- Supports an eyelet's flange while an opposing die rolls the barrel over, in hand pliers.
- Eyelet: 4.5 mm barrel, 8 mm flange.
- Datum: the flat zinc jaw face on which the part stands, 10 mm wide. Behind it the zinc is free over 7 mm across and 10 mm deep.
- The two dies' rims meet 5.7 mm above this face and stop the tool. The opposing rim is flat between 7.4 and 9.4 mm across.
- The opposing die's post, 3.8 mm at its root with a rounded tip, then reaches 1.6 mm below the rim.
- Load: 700 N to set an eyelet; 1,550 N rim on rim when squeezed hard and empty.
- It must not come loose or mark the eyelet's bright flange.
- Yearly need: 100,000.

Rim on rim, the contact is a ring from 8.2 to 9.4 mm across, so 1,550 N gives 93 MPa over 16.6 mm². Wear and dents matter more than that, so the die is 16MnCr5, cold headed, case hardened and nickel plated. The last heading blow forms the working face.

A shallow ring seat, 8.2 mm across and up to 0.5 mm deep, centres the 8 mm flange and carries it on a smooth curve. Left sharp, the edge of about 71° where this curve meets the middle hole could press a ring into the bright flange, so it is rounded to 0.2 mm. The middle hole starts at 4.1 mm under this rounding and is 1.9 mm deep from the rim, so the post keeps 0.3 mm below its tip.

The body is 10 mm across, the jaw's full width, so its shoulder spreads the load on the softer zinc. A shank 7 mm long and 5.1 mm over its knurl presses into a 5 mm hole and cuts its own grip. The taper at its end starts it straight, and a 0.5 mm radius strengthens the corner under the shoulder. This radius reaches 6.1 mm across, so the hole's mouth is countersunk to 6.2 mm to let the shoulder sit on the zinc.

CAD program (FreeCAD, mm):

```python
"""Anvil die. The ring seat carries the eyelet's flange, and the hole takes the post."""

import FreeCAD as App
import Part
from FreeCAD import Vector

DIE_GAP = 0.6  # between the two dies' rims, with the pliers held almost shut for storage
FACE_Y = 6
DIE_D, DIE_H, DIE_EDGE = 10, FACE_Y - DIE_GAP / 2, 0.3
SHANK_D, SHANK_L, SHANK_LEAD, SHANK_R, SHANK_KNURL = 5, 7, 1, 0.5, 0.1  # only the knurl's crests stand over the seat's size
POST_H = 1.6
FLANGE_D, FLANGE_SEAT, POST_ROOM = 8.2, 0.5, 4.2
SEAT_R = 0.2  # where the ring seat meets the hole, so that no sharp edge marks the flange


def die_outside():
    """Half section of a setting die from the shank's end to the rim; the shoulder is z = 0."""
    r, shank = DIE_D / 2, (SHANK_D + SHANK_KNURL) / 2
    return [(0, -SHANK_L), (shank - DIE_EDGE, -SHANK_L), (shank, SHANK_LEAD - SHANK_L), (shank, 0), (r - DIE_EDGE, 0), (r, DIE_EDGE),
            (r, DIE_H - DIE_EDGE), (r - DIE_EDGE, DIE_H)]


def ring_edges(shape, radius, z):
    """The full circles of this radius about the die's axis at height z."""
    start = Vector(radius, 0, z)
    return [e for e in shape.Edges if e.isClosed() and e.Vertexes[0].Point.isEqual(start, 1e-4)]


r, floor = POST_ROOM / 2, DIE_H - POST_H - DIE_EDGE

outside = [Vector(x, 0, z) for x, z in die_outside() + [(FLANGE_D / 2, DIE_H)]]
seat_end = Vector(r, 0, DIE_H - DIE_EDGE)
seat = Part.Arc(outside[-1], Vector((FLANGE_D / 2 + r) / 2, 0, DIE_H - FLANGE_SEAT), seat_end).toShape()
hole = [seat_end, Vector(r - DIE_EDGE, 0, floor), Vector(0, 0, floor), outside[0]]
profile = Part.Wire(Part.makePolygon(outside).Edges + [seat] + Part.makePolygon(hole).Edges)
die = Part.Face(profile).revolve(Vector(0, 0, 0), Vector(0, 0, 1), 360)

shank_root = ring_edges(die, (SHANK_D + SHANK_KNURL) / 2, 0)
hole_floor = ring_edges(die, r - DIE_EDGE, floor)
die = die.makeFillet(SHANK_R, shank_root + hole_floor)

seat_edge = ring_edges(die, r, DIE_H - DIE_EDGE)
result = die.makeFillet(SEAT_R, seat_edge)
Part.show(result)
```
